A servo motor's rotor carries three rows of magnets, and this part is the iron under one row. One kind must serve all three rows, so 30,000 are needed a year.

- Magnets: eight curved tiles, 3.5 mm thick, 39° wide and 24.9 mm long, glued on with a 0.02 mm film. Their outside must come to 45.4 mm diameter; glass banding, 0.3 mm thick, is then wound over them. Each must find its place without a gauge.
- Shaft: 28.96 mm seat, with glue. One 4 mm key, standing 1.5 mm proud and 45 mm long, is centred under the three rows, which fill 75 mm.
- Each row is turned 3° from the next. The tiles are magnetised after assembly.
- Each row carries 4.8 N m at peak; top speed is 5000 rpm.

Three rows at three angles on one key would normally mean three parts. Poles repeat every 45°, so I give this core one keyway for the middle row and another 132° to each side of it, which is three poles less 3°. Using the next keyway turns a row by just 3°. The pole order does not matter yet, because the magnets are still blank.

The outside is 38.36 mm, which brings the tiles to 45.4 mm with their glue. Eight ribs, 1.9 mm wide and 1.2 mm high, stand in the 2.0 mm gaps between tiles and place them.

Ribs and keyways run straight through, so pressing and sintering forms them at no extra cost. The 29 mm bore is then turned true to the magnet seats and chamfered.

An outer row has 8 mm of straight key. If the glue failed, 4.8 N m would press there with about 30 MPa, which sintered steel bears.

CAD program (build123d, mm):

```python
"""Rotor core."""

import math
from build123d import *

LEAD_IN = 0.5  # chamfer at both ends of the bore
SHEET_T = 0.5
SHEETS = 150
STACK_L = SHEETS * SHEET_T
POLES = 8
TILES = 3
TILE_GAP = 0.1
SKEW_STEP = 3  # with closed slots this leaves cogging under 1% of the rated torque; more adds ripple under load
MAGNET_T = 3.5
GLUE_LINE = 0.02
ROTOR_D = 46  # over the banding
BAND_T = 0.3
MAGNET_D = ROTOR_D - 2 * BAND_T
TILE_L = STACK_L / TILES - TILE_GAP
CORE_D = MAGNET_D - 2 * (MAGNET_T + GLUE_LINE)
CORE_BORE = 29
POLE_RIB_W, POLE_RIB_H, POLE_RIB_R = 1.9, 1.2, 0.4
ROTOR_KEY = (4, 45)  # DIN 6885 A, under a north pole
KEYWAY_DEPTH = 1.8
KEYWAY_PLAY = 0.04
KEYWAY_STEP = 3 * 360 / POLES - SKEW_STEP  # a core has three keyways, one for each row


def outline(corners, plane=Plane.XY):
    """A face through corners (x, y) or (x, y, radius)."""
    with BuildSketch(plane) as sketch:
        with BuildLine():
            Polyline(*[corner[:2] for corner in corners], close=True)
        make_face()
        for radius in {corner[2] for corner in corners if len(corner) == 3}:
            places = [corner[:2] for corner in corners if corner[2:] == (radius,)]
            fillet([v for v in sketch.vertices() if any(math.dist((v.X, v.Y), place) < 1e-4 for place in places)], radius)
    return sketch.sketch


def section(corners):
    """Half the section of a round piece, through corners (r, z) or (r, z, radius)."""
    return outline(corners, Plane.XZ)


def mouth(d, face, way, size=LEAD_IN):
    """The chamfered mouth of a bore that runs from face along way."""
    return [(d / 2 + size, face), (d / 2, face + way * size)]


def core_outline():
    """The magnets' seats, with a rib between each two."""
    with BuildSketch() as sketch:
        Circle(CORE_D / 2)
        with PolarLocations(CORE_D / 2, POLES, 180 / POLES):
            RectangleRounded(2 * POLE_RIB_H, POLE_RIB_W, POLE_RIB_R)
    return sketch.sketch


def core_bore(d):
    """The bore with its keyways; the one along y is the middle row's."""
    with BuildSketch() as sketch:
        Circle(d / 2)
        with PolarLocations(CORE_BORE / 2, TILES, 90 - KEYWAY_STEP, 2 * KEYWAY_STEP, endpoint=True):
            RectangleRounded(2 * KEYWAY_DEPTH, ROTOR_KEY[0] + KEYWAY_PLAY, 0.2)
    return sketch.sketch


with BuildPart() as core:
    extrude(core_outline(), amount=TILE_L / 2, both=True)
    extrude(core_bore(CORE_BORE), amount=TILE_L, both=True, mode=Mode.SUBTRACT)
    for way in (1, -1):
        revolve(section([(0, way * TILE_L / 2), *mouth(CORE_BORE, way * TILE_L / 2, -way), (0, way * (TILE_L / 2 - LEAD_IN))]), Axis.Z, mode=Mode.SUBTRACT)

result = core.part
```
